Each steered front wheel of the patrol robot turns freely on a fixed axle. Design the hub that joins wheel and bearings.

Let z run outward along the axle from its shoulder. Two sealed 6204 bearings with C3 clearance, 20 x 47 x 14, sit at z = 0 to 14 and 34 to 48; their outer rings turn with your part. The wheel's mounting face lies at z = 58. Its centre bore is 54.2 mm and its disc 10 mm thick, with four M10 x 20 bolts on an 80 mm circle. A push-in cap fills the wheel's bore from z = 63 on. The disc's boss is 104 mm across.

The tyre's middle is at z = 43. It carries 360 N standing; allow three times that at kerbs. Air is −25 to 55 °C, with mud and hosing. 200 a year.

Everything here is concentric, so the hub is turned, from 7075-T6: light unsprung weight, and strong enough for threads that take the wheel bolts directly.

The outer rings turn under a steady load, so they would creep in a loose seat. Aluminium also outgrows the steel rings: 47 × 35 K × 11.5 × 10⁻⁶ = 0.019 mm at 55 °C. I bore the seats to 46.96 mm, which leaves about 0.02 mm of grip when hot. The whole of R7 is too wide, though: a 46.975 mm seat and a 46.989 mm ring would be 0.005 mm loose at 55 °C. So the seats must be held to 46.950 to 46.965 mm, which keeps at least 0.005 mm of grip. Between them a 41 mm land, 20 mm long, gives each ring a shoulder. The outer seat runs out to the end face, so that its bearing goes in from outside.

The barrel is 58 mm across, with 5.5 mm of wall round the bearings. A 100 mm flange, 12 mm thick, ends at z = 58 and has four M10 threads; the bolts engage 10 mm. A 54 mm spigot, 4 mm long, centres the wheel and stops short of the cap. The load at z = 43 falls almost wholly on the outer bearing.

CAD program (FreeCAD, mm):

```python
"""Front hub."""

import math
import FreeCAD as App
import Part
from FreeCAD import Vector

UP = Vector(0, 0, 1)
DOWN = -UP


def sin(angle):
    return math.sin(math.radians(angle))


def cos(angle):
    return math.cos(math.radians(angle))


def turned(profile):
    """Revolves a profile of (radius, height) about z."""
    points = [Vector(r, 0, z) for r, z in profile]
    face = Part.Face(Part.makePolygon(points + points[:1]))
    return face.revolve(Vector(0, 0, 0), UP, 360)


def circle_of(count, d, first=0):
    return [(d / 2 * cos(first + 360 * k / count), d / 2 * sin(first + 360 * k / count)) for k in range(count)]


HUB_LENGTH = 48
RIM_SEAT = 58
WHEEL_PCD = 80
HUB_SEAT = 46.96  # held to 46.950 to 46.965, the tight part of R7, for a 6204 bearing, whose outer ring turns with the aluminium hub
edge = 0.5  # chamfered corners
FRONT_HUB_PROFILE = [
    # outside, going up
    (29 - edge, 0), (29, edge),
    (29, RIM_SEAT - 12),
    (50 - edge, RIM_SEAT - 12), (50, RIM_SEAT - 12 + edge),
    (50, RIM_SEAT - edge), (50 - edge, RIM_SEAT),
    (27, RIM_SEAT),
    (27, RIM_SEAT + 4 - edge), (27 - edge, RIM_SEAT + 4),
    # inside, going down
    (HUB_SEAT / 2 + edge, RIM_SEAT + 4), (HUB_SEAT / 2, RIM_SEAT + 4 - edge),
    (HUB_SEAT / 2, HUB_LENGTH - 14),
    (20.5 + edge, HUB_LENGTH - 14), (20.5, HUB_LENGTH - 14 - edge),
    (20.5, 14 + edge), (20.5 + edge, 14),
    (HUB_SEAT / 2, 14),
    (HUB_SEAT / 2, edge), (HUB_SEAT / 2 + edge, 0),
]
# M10 taps through the flange
HUB_HOLES = [Part.makeCylinder(10 / 2, 12 + 2, Vector(x, y, RIM_SEAT + 1), DOWN) for x, y in circle_of(4, WHEEL_PCD, 45)]

result = turned(FRONT_HUB_PROFILE).cut(HUB_HOLES)
Part.show(result)
```
